Between the underside of a quadcopter's frame plate and its soft battery there is a 3 mm gap. Fill it with something that grips the battery and softens landings; the strap squeezes it by up to a quarter.

Origin midway between the motors, nose toward −y. The battery is 54 × 30 mm, centred at (0, −4.8), and its strap passes through the plate at x = ±15.4. Four board screws, with flush 3.8 mm heads, lie at x = ±10, y = −12 and 8, and should stay within reach of a screwdriver. Two cable ties, 1.8 mm wide and 0.8 thick, leave slots at x = ±5, y = −22.6, and run forward along the plate to the nose. A circuit board 0.8 mm thick hangs under the tail from y = 20.2.

The pad must stay put when the battery is changed, and peel off for repairs. 2,000 a year.

Self-adhesive foam, 3 mm thick, fills the gap, stays on the plate and peels off later. Die-cutting gives any flat outline in one stroke, so the notches cost nothing extra.

The pad is 22 mm wide, well inside the strap. It starts level with the battery's front end and stops at y = 18.5, which is 1.7 mm short of the tail's circuit board. Squeezed by a quarter, the foam is still 2.25 mm thick, so the battery stays 1.45 mm below that board.

Two notches, 3 mm wide, run back from the front edge to y = −20.6. The ties lie in them and don't lift the foam. Two more notches in each side, 5 mm long, expose the heads of the board screws, so the stack can be taken apart with the pad in place.

CAD program (build123d, mm):

```python
"""Battery pad."""

import math
from build123d import *

BATTERY_L = 54
BATTERY_Y = -4.8
BATTERY_PAD_W, BATTERY_PAD_T, BATTERY_PAD_END = 22, 3, 18.5
TIE_X, TIE_SLOT, TIE_SLOT_Y = 5, (3, 2, 0.5), -22.6
STACK = 20
STACK_SINK = 4
STACK_Y = -2  # middle of the four board screws


def corner_arcs(corners):
    """Start, middle and end of the arc at each corner (x, y, radius)."""
    spots = [Vector(x, y) for x, y, _ in corners]
    for before, at, after, (_, _, radius) in zip(spots[-1:] + spots, spots, spots[1:] + spots[:1], corners):
        back, ahead = (before - at).normalized(), (after - at).normalized()
        half = math.radians(back.get_angle(ahead)) / 2
        run = radius / math.tan(half)
        yield at + back * run, at + (back + ahead).normalized() * (radius / math.sin(half) - radius), at + ahead * run


def outline(corners):
    """A face through corners (x, y, radius)."""
    arcs = list(corner_arcs(corners))
    with BuildLine() as rim:
        for (start, middle, end), following in zip(arcs, arcs[1:] + arcs[:1]):
            if start != end:
                ThreePointArc(start, middle, end)
            Line(end, following[0])
    face = Face(rim.wire())
    return face if face.normal_at().Z > 0 else -face


def both_sides(half):
    return half + [(-x, y, r) for x, y, r in reversed(half) if x]


def battery_pad_outline():
    """With notches for the cable ties and the heads of the board screws."""
    edge, front, tie_end = BATTERY_PAD_W / 2, BATTERY_Y - BATTERY_L / 2, TIE_SLOT_Y + TIE_SLOT[1]
    inner, outer = (TIE_X + side * TIE_SLOT[0] / 2 for side in (-1, 1))
    half = [(inner, front, 1), (inner, tie_end, 1), (outer, tie_end, 1), (outer, front, 1), (edge, front, 1)]
    for y in (STACK_Y - STACK / 2, STACK_Y + STACK / 2):
        root, first, last = (STACK - STACK_SINK - 1) / 2, y - (STACK_SINK + 1) / 2, y + (STACK_SINK + 1) / 2
        half += [(edge, first, 1), (root, first, 2), (root, last, 2), (edge, last, 1)]
    return both_sides(half + [(edge, BATTERY_PAD_END, 2)])


shape = outline(battery_pad_outline())
with BuildPart() as pad:
    extrude(shape, BATTERY_PAD_T)

result = pad.part
```
